Two slot sensors mark the ends of a plotter's cross travel, and something on the moving saddle has to interrupt them. Positions are from the middle of the axis and its underside. The sensors stand at ±154 mm; their slots are 3 mm wide, centred 34.5 mm in front of the axis, and open upward from 18 to 26 mm high. Travel ends at ±120, and each sensor should switch 1 mm later, then stay covered until the carriage meets its rubber stops at −149 or +130. The saddle's front face is 34 mm in front of the axis and has M2.5 threads at ±22 from the saddle's middle, 41 mm up. Only its own inertia loads it. The room is dry, and 200 are made a year.

To switch at ±121 with sensors at ±154, the blade must reach 33 mm each way, so it is 66 mm wide. That width also keeps the sensor covered to the stop: at −149 the blade spans −182 to −116, well past −154. A 14 mm blade in the same place would reach the left sensor only at −147, and the right one not at all before the stop at +130.

Sheet of 1 mm, screwed flat on the saddle, runs in the middle of the 3 mm slot with 1 mm free on each side. The blade hangs 21 mm below its screws, down to 20 mm, so it fills the slot's upper 6 mm and clears its floor by 2.

The outline is flat, with two 2.9 mm holes and 1 mm corners, so laser cutting finishes it in one step. I choose 304 stainless because it is opaque, stiff enough at this thickness and needs no coating.

The model, in FreeCAD:

```python
"""X flag."""

import FreeCAD as App
import Part
from FreeCAD import Vector

BOTH = (-1, 1)
CLEARANCE = {2.5: 2.9, 3: 3.4, 4: 4.5, 5: 5.5}

# Its blade keeps a limit sensor covered all the way to the stop.
blade = 66
screws = 44
FLAG_T, FLAG_RISE, BLADE_L = 1, 5, 21

# The flag hangs from its two screws, which lie on the x axis.
flag = Part.makeBox(blade, BLADE_L + FLAG_RISE - 1, FLAG_T, Vector(-blade / 2, -BLADE_L, 0))
corners = [e for e in flag.Edges if e.BoundBox.ZLength > FLAG_T / 2]
flag = flag.makeFillet(1, corners)

for s in BOTH:
    flag = flag.cut(Part.makeCylinder(CLEARANCE[2.5] / 2, FLAG_T + 2, Vector(s * screws / 2, 0, -1)))

result = flag
Part.show(result)
```
